The scrubbing deck of a floor robot hangs on swinging links, and its motors both sit on the right. Without a tie between the two upper links the deck hangs crooked. Design that tie.

The links are 4 mm stainless plate, 22 mm wide and 120 mm between pivots. Their inner faces are 270.7 mm apart. The tie joins them 92 mm from their front pivots, on their centre lines. Nothing may stand further than 10 mm from that line, because cables pass close by when the deck is up.

The uneven weight twists the tie with about 5 N m; allow 15 N m for knocks. Under that, the links' far ends may differ in height by 2 mm at most. Dirty water and detergent reach it all day. We build 2,000 robots a year.

Twist governs here, and a round tube resists twist with the least metal. I take 16 × 2 mm tube in 304, the same steel as the links, saw it to 270.7 mm and weld it between them.

Its polar moment is 4,398 mm⁴. At 15 N m the shear stress is 27 MPa. The twist is 15,000 × 270.7 / (77,000 × 4,398) = 0.012 rad, or 1.4 mm at the end of a 120 mm link, within the 2 mm allowed. Solid 16 mm bar would be stiffer by less than half and weigh more than twice as much.

With 8 mm of radius it stays inside the 10 mm of room, and the weld fits on the 22 mm wide links.

Welding both ends shuts the tube. A 3 mm hole in the middle of its underside lets hot air out while welding, and water out afterwards.

The model, in FreeCAD:

```python
"""Cross tube. It makes the upper links rise and fall as one, and so keeps the deck level, whose motors both stand on the right."""

import FreeCAD as App
import Part
from FreeCAD import Vector

NOSE_X = (128, 134)
LINK_T, BUSH_FLANGE, LINK_SHOULDER = 4, 0.7, 6
LINK_PLAY = (LINK_SHOULDER - LINK_T - BUSH_FLANGE) / 2  # to either side on the shoulder screws, for the welded widths
LINK_X = NOSE_X[1] + LINK_PLAY + BUSH_FLANGE  # the links' inner faces
CROSS_D = 16
CROSS_WALL = 2
VENT_D = 3

end = Vector(-LINK_X, 0, 0)
tube = Part.makeCylinder(CROSS_D / 2, 2 * LINK_X, end, Vector(1, 0, 0))
bore = Part.makeCylinder(CROSS_D / 2 - CROSS_WALL, 2 * LINK_X, end, Vector(1, 0, 0))
vent = Part.makeCylinder(VENT_D / 2, CROSS_D, Vector(0, 0, -CROSS_D))  # vents the welds, and drains

result = tube.cut(bore).cut(vent)
Part.show(result)
```
